Each end of a 60 × 40 × 3 mm steel box member in a washing carriage has to be bolted to an 8 mm upright plate. This part closes that joint: it is welded square to the tube's end, centred on it, and takes two M10 × 20 bolts that come through the plate 90 mm apart on the tube's wide centre line. About 1 kN of shear crosses the joint at worst, no spanner fits behind it, and the welded member is later dipped in molten zinc, which must run in and out of the tube. 1,600 a year.

The bolts arrive from the far side with nobody to hold a nut, so the threads belong in this part. An M10 × 20 bolt has 12 mm left after the plate; 10 mm of steel uses a full diameter of thread, and the tip comes out beside the tube, where it is free.

At 120 × 56 mm there are 8 mm above and below the tube for a weld, and 10 mm between the tube's side and each thread. A slot of 44 × 24 in the middle vents and drains the member in the zinc bath, and stays inside the tube's 54 × 34 opening.

S235 is laser-cut to shape, but without the two bolt holes. These are drilled 8.5 mm and tapped after welding and the zinc bath, so that heat can't pull their pitch out of line with the plate and zinc can't fill them; a tap only follows the hole it is given.

The model, in build123d:

```python
"""Strut flange."""

from build123d import *

THICK = 10
FLANGE_L, FLANGE_H, FLANGE_PITCH = 120, 56, 90
G12, G14 = (20.955, 1.814), (13.157, 1.337)  # ISO 228 pipe threads: major diameter, pitch
PORT_D = 11.8
CORE = {3: 2.5, 4: 3.3, 6: 5, 8: 6.8, 10: 8.5, 12: 10.2, 20: 18.5, G14[0]: PORT_D, G12[0]: 19.1}  # tap drills
PITCH = {3: 0.5, 4: 0.7, 6: 1, 8: 1.25, 10: 1.5, 12: 1.75, 20: 1.5, G14[0]: G14[1], G12[0]: G12[1]}
Z = Vector(0, 0, 1)
BOTH = (1, -1)


def at(point, axis=Z, across=None):
    """A place whose z lies along axis, and its x along across."""
    return Location(Plane(origin=point, z_dir=axis, x_dir=across))


def hole(point, along, d, depth, **more):
    """A drilled hole; depth is that of its full diameter."""
    return dict(at=Vector(point), along=Vector(along).normalized(), d=d, depth=depth, **more)


def tapped(point, along, size, length, through=False, pitch=None, depth=None, **more):
    core = size - pitch if pitch else CORE[size]
    pitch = pitch or PITCH[size]
    depth = depth or length + (0.5 if through else 2) * pitch
    return hole(point, along, core, depth, tap=size, pitch=pitch, length=length, through=through, **more)


def drill(holes):
    """Cuts the holes from the part in hand: bore, drill point, thread at its major diameter, countersink."""
    tools = []
    for h in holes:
        r, depth = h.get("ream", h["d"]) / 2, h["depth"]
        side = [(r, -0.01), (r, depth), (0, depth + (0 if h.get("flat") else 0.6 * r))]
        if "tap" in h:
            end = min(h["length"] + 0.01 * h["through"], depth)
            side[:1] = [(h["tap"] / 2, -0.01), (h["tap"] / 2, end), (r, end)]
        if "sink" in h:
            side[:1] = [(h["sink"] / 2 + 0.01, -0.01), (side[0][0], h["sink"] / 2 - side[0][0])]
        section = Face(Wire.make_polygon([(a, 0, b) for a, b in [(0, -0.01), *side]]))
        tools.append(Solid.revolve(section, 360, Axis.Z).moved(at(h["at"], h["along"])))
    add(tools, mode=Mode.SUBTRACT)


STRUT_FLANGE_HOLES = [tapped((s * FLANGE_PITCH / 2, 0, THICK), -Z, 10, THICK, True) for s in BOTH]

with BuildPart() as flange:
    with BuildSketch():
        RectangleRounded(FLANGE_L, FLANGE_H, 8)
        SlotOverall(44, 24, mode=Mode.SUBTRACT)  # vent and drain
    extrude(amount=THICK)
    drill(STRUT_FLANGE_HOLES)

result = flange.part
```
